To swing a robot's arm tower, a chain wheel hangs below the turntable on four posts with M5 threads, evenly spaced on a 110 mm circle. The chain is ANSI 35: 9.525 mm pitch, 5.08 mm rollers, 4.8 mm between its inner plates, which are 8.2 mm high. It comes from a 12-tooth sprocket 248 mm away, and a reduction of at least 4.5:1 is wanted. Peak torque is 60 N m, over ±138 degrees. Cables rise through the middle inside a liner with a 69.6 mm spigot, which the wheel must locate. On both sides, fixed motors end 95.5 mm from the turning axis, at the chain's level. Two a year.

The motors on either side limit the size. With 56 teeth the pitch radius is 84.9 mm and the chain's plates reach 89, which leaves 6.5 mm. Sixty teeth would bring them to 95.1 and all but touch. The reduction is 56/12 = 4.67:1.

At peak the chain pulls with 60 / 0.0849 = 710 N, spread over many teeth. A flat plate is enough, 4 mm thick to run freely in the chain's 4.8 mm. It is 7075-T6, hard for an aluminium, since the teeth wear on steel rollers. The laser cuts the blank, and the teeth are then milled for a clean roller seat.

The wheel needs no hub, because the posts carry the torque: 60 / 0.055 / 4 = 273 N each, through 5.5 mm holes. They also hold the wheel against the chain's pull, with another 710 / 4 = 178 N each; where the two line up, a post bears 451 N. Doing without a hub frees the centre for a 70 mm opening, which takes the liner's spigot with 0.2 mm all round.

CAD program (CadQuery, mm):

```python
"""Turntable sprocket."""

import math
import cadquery as cq

CLEAR = {3: 3.4, 4: 4.5, 5: 5.5, 6: 6.6, 8: 8.4}
CHAIN_35 = dict(size="35", kg_per_m=0.32, pitch=9.525, roller=5.08, inside=4.8, wide=12, plate=8.2, waist=6, tooth=4.3, hub=19.4)  # ANSI 35; wide is measured over the riveted pins
HANGER_CIRCLE = 110
TURRET_TEETH = (56, 12)
SPROCKET_T, TURRET_BORE = 4, 70


def circle_of(d, count, start=0, at=(0, 0)):
    return [(at[0] + d / 2 * math.cos(a), at[1] + d / 2 * math.sin(a)) for a in (math.radians(start + k * 360 / count) for k in range(count))]


HANGERS = circle_of(HANGER_CIRCLE, 4, 45)


def polar(r, angle):
    return r * math.cos(angle), r * math.sin(angle)


def pitch_radius(chain, teeth):
    return chain["pitch"] / 2 / math.sin(math.pi / teeth)


def sprocket_outline(chain, teeth):
    """Roller seats, and flanks struck from the next seat; a gap lies on +x."""
    r, step, seat = pitch_radius(chain, teeth), 2 * math.pi / teeth, chain["roller"] / 2 + 0.15
    flank, tip = chain["pitch"] - seat, r * math.cos(step / 2) + 0.33 * chain["pitch"]
    centre, neighbour = cq.Vector(r, 0), cq.Vector(*polar(r, step))
    foot = centre + (neighbour - centre).normalized() * seat
    crest = cq.Vector(*polar(tip, step - math.acos((r * r + tip * tip - flank * flank) / (2 * r * tip))))
    middle = neighbour + ((foot + crest) * 0.5 - neighbour).normalized() * flank
    other = lambda p: cq.Vector(p.x, -p.y)
    gap = [other(crest), other(middle), other(foot), cq.Vector(r - seat, 0), foot, middle, crest]

    outline = cq.Workplane("XY")
    for k in range(teeth):
        p = [polar(math.hypot(v.x, v.y), math.atan2(v.y, v.x) + k * step) for v in gap]
        outline = outline.lineTo(*p[0]) if k else outline.moveTo(*p[0])
        outline = outline.threePointArc(p[1], p[2]).threePointArc(p[3], p[4]).threePointArc(p[5], p[6])
    return outline.close()


teeth = TURRET_TEETH[0]
holes = {TURRET_BORE: [(0, 0)], CLEAR[5]: HANGERS}

sprocket = sprocket_outline(CHAIN_35, teeth)
for d, spots in holes.items():
    sprocket = sprocket.pushPoints(spots).circle(d / 2)

result = sprocket.extrude(SPROCKET_T)
```
